- The iron core of a three-phase outer-rotor fan motor: 7.2 N·m at 3,230 rpm.
- Datum: motor axis and one end face.
- Inside: sits on a fixed aluminium tube of 48.06 mm, against a shoulder.
- Outside: ten magnet poles turn round it, with their faces at radius 56.9 mm. They are 76 mm long and centred on the core. Magnetic gap wanted: 0.5 to 1 mm.
- Winding: one coil round each tooth, 63 turns of 1.06 mm wire, laid by a needle that enters from outside. Copper should fill less than half of the slot.
- Closed motor, windings up to 130 °C.
- 3,000 a year.

With ten poles at 3,230 rpm the field in the iron alternates at 5 x 53.8 = 269 Hz. I therefore build the core from 0.35 mm electrical steel, 200 sheets for 70 mm, stamped and interlocked in the die.

Twelve teeth go well with ten poles: the magnets' pull on the teeth repeats 60 times a turn, so each step is small.

- Outside diameter 112 mm, for a gap of 0.9 mm.
- Teeth 7 mm wide, and the yoke behind them 7 mm too, from radius 24 to 31.
- Slots from radius 31 to 53, each about 330 mm². Two coil sides bring 2 x 63 x 0.88 = 111 mm² of copper, a fill of 34%, which leaves the needle its lane.
- Slot mouths 3.5 mm wide, open to the outside for the needle.

The bore is honed to 48 mm after stacking, for a 0.06 mm press fit. Epoxy insulates the slots.

CAD program (build123d, mm):

```python
"""Stator stack."""

from build123d import *

SLOTS = 12
STACK_L = 70
STACK_R = 56
STACK_BORE = 48
YOKE_R, SHOE_R, TOOTH_W, SLOT_MOUTH = 31, 53, 7, 3.5


def lamination(bore, outside_r):
    with BuildSketch() as s:
        Circle(outside_r)
        Circle(SHOE_R, mode=Mode.SUBTRACT)
        with PolarLocations(SHOE_R, SLOTS, 180 / SLOTS):
            Rectangle(10, SLOT_MOUTH, mode=Mode.SUBTRACT)
        with PolarLocations((YOKE_R + SHOE_R) / 2, SLOTS):
            Rectangle(SHOE_R - YOKE_R + 2, TOOTH_W)
        Circle(YOKE_R)
        Circle(bore / 2, mode=Mode.SUBTRACT)
    return s.sketch


stock = 0

with BuildPart() as p:
    extrude(lamination(STACK_BORE - 2 * stock, STACK_R), STACK_L)

result = p.part
```
